We need the toothed inner part of a small motor's stator, 31.5 mm long along the shaft, for 10,000 motors a year.

All sizes are from the shaft axis. Inside turns a six-pole magnet, 13 mm in diameter, at up to 5,000 rpm. Outside is a steel yoke with a 20.8 mm bore. It has nine round seats of 1.50 mm radius, centred 9.15 mm out and 40° apart, and must hold this part without play.

Nine finished coils go on from outside, before the yoke. Each has a window 2.05 mm wide, and 0.075 mm of film lies between coil and steel on each side. Measured along the middle line between two coils, their inmost wires lie 7.24 mm out, with the same film under them.

The rotor should turn with hardly any cogging. The field alternates at up to 250 Hz.

At 250 Hz solid steel would heat up, so the part is a stack of ninety 0.35 mm M270-35A sheets. At 900,000 sheets a year a progressive die is the obvious process.

The coils decide the tooth. It is 1.8 mm wide with parallel sides, and its rounded tip is no wider, so a 2.05 mm window passes with (2.05 - 1.8) / 2 - 0.075 = 0.05 mm to spare on each side. The tip's radius is 1.51 mm against the seat's 1.50, which gives a light press into the yoke.

The bore is 13.5 mm, so the magnet runs with a 0.25 mm gap. Since no wire enters from the bore, the slots can be closed there. Bridges 0.35 mm thick at their thinnest join the teeth into one star and smooth the cogging. They leak some flux, so they are kept as thin as the sheet. The slot corners have a 0.26 mm radius for the film to follow.

The model, in build123d:

```python
"""Lamination."""

from functools import cache
from math import cos, radians, sin
from build123d import *

PRESS = 0.02
SLOTS = 9
SHEET_T = 0.35
STATOR_D = 23
STATOR_BORE = 13.5
TOOTH_W, BRIDGE, SLOT_R, TIP_U, TIP_R = 1.8, 0.35, 0.26, 9.15, 1.5  # u runs outward along a tooth, v across it
LINER_END_U = 10.2
SLOT_ANGLE = 360 / SLOTS


def polar(r, angle):
    return r * cos(radians(angle)), r * sin(radians(angle))


def turn(point, angle):
    c, s = polar(1, angle)
    return point[0] * c - point[1] * s, point[0] * s + point[1] * c


def slot_wall(inset=0, reach=LINER_END_U):
    """The corners of the slot that is centred on +x: down one tooth, across the bridge and up the next."""
    half, flank = SLOT_ANGLE / 2, TOOTH_W / 2 + inset
    root = (STATOR_BORE / 2 + BRIDGE + inset - flank * sin(radians(half))) / cos(radians(half))
    side = [turn((u, flank), -half) for u in (reach, root)]
    return [*side, *[(x, -y) for x, y in reversed(side)]]


def slot_sketch(inset=0):
    """A slot, open to the outside."""
    with BuildSketch(mode=Mode.PRIVATE) as slot:
        Polygon(*slot_wall(inset, STATOR_D / 2), align=None)
        fillet(vertices().group_by(Axis.X)[0], SLOT_R - inset)
    return slot.sketch


@cache
def make_lamination():
    """One sheet of the tooth star, a tooth on +x. Thin bridges close the slots at the bore, so the rotor hardly cogs."""
    with BuildPart() as sheet:
        with BuildSketch():
            Circle(TIP_U)
            with PolarLocations(TIP_U, SLOTS):
                Circle(TIP_R + PRESS / 2)
            with PolarLocations(0, SLOTS, SLOT_ANGLE / 2):
                add(slot_sketch(), mode=Mode.SUBTRACT)
            Circle(STATOR_BORE / 2, mode=Mode.SUBTRACT)
        extrude(amount=SHEET_T)
    return sheet.part


result = make_lamination()
```
